A gas strut holds up a cabinet's lid. Its lower ball stud needs a mount on the side wall. Datum: the point on the wall's face under the stud's axis.

- The ball's centre must stand 32 mm from the wall.
- The stud has a shoulder 14 mm behind the ball's centre, then 10 mm of M8 thread. It takes a DIN 929 M8 weld nut, 14 across flats and 6.5 high, with a collar for a 10.5 mm hole.
- The wall there is 1.5 mm steel with a 3 mm plate behind it.
- The strut pushes in a plane parallel to the wall, from 15° above horizontal with the lid shut (about 190 N) to nearly vertical with it open (150 N).

Each cabinet has two, so 2,000 a year. Indoors, in a workshop.

The shoulder has to sit 32 − 14 = 18 mm off the wall, with room behind it for a nut. A hat section gives both: 2 mm DC01, laser cut, folded, and powder coated after welding.

The crown is 28 mm wide outside and 24 inside. Between the inner bend radii 20 mm is flat, and the nut measures 16.2 over its corners. The stud's thread ends 8 mm above the wall, so it needs no hole there.

Two 12 mm feet make the bracket 52 mm long and give the welds a base on both sides. With the lid open the strut pushes along that length: 150 × 32 = 4.8 N m, which the legs, 26 mm apart, take as a push and pull of about 185 N. The bracket is 23 mm wide, and a 10.5 mm hole in the crown locates the nut.

The model, in CadQuery:

```python
"""Wall bracket."""

import cadquery as cq

STOUT = 2.0
OPENING = 762
IN = OPENING / 2
WELD_NUT_HOLE = 10.5  # takes the collar of DIN 929 M8
STRUT_X = 349
BRACKET_W = 23
STUD_NECK = 14


def hat(half, height, foot, t):
    """Hat section with its feet on y = 0."""
    return (
        cq.Workplane("XZ")
        .moveTo(0, height)
        .hLineTo(half - 2 * t)
        .tangentArcPoint((2 * t, -2 * t))
        .vLineTo(2 * t)
        .tangentArcPoint((t, -t))
        .hLineTo(half + foot)
        .vLineTo(0)
        .hLineTo(half + t)
        .tangentArcPoint((-2 * t, 2 * t))
        .vLineTo(height - 2 * t)
        .tangentArcPoint((-t, t))
        .hLineTo(0)
        .mirrorY()
    )


WALL_BRACKET_H = IN - STRUT_X - STUD_NECK
height = WALL_BRACKET_H

result = (
    hat(14, height, 12, STOUT)
    .extrude(BRACKET_W / 2, both=True)
    .faces(">Z")
    .workplane(origin=(0, 0, 0))
    .hole(WELD_NUT_HOLE)
)
```
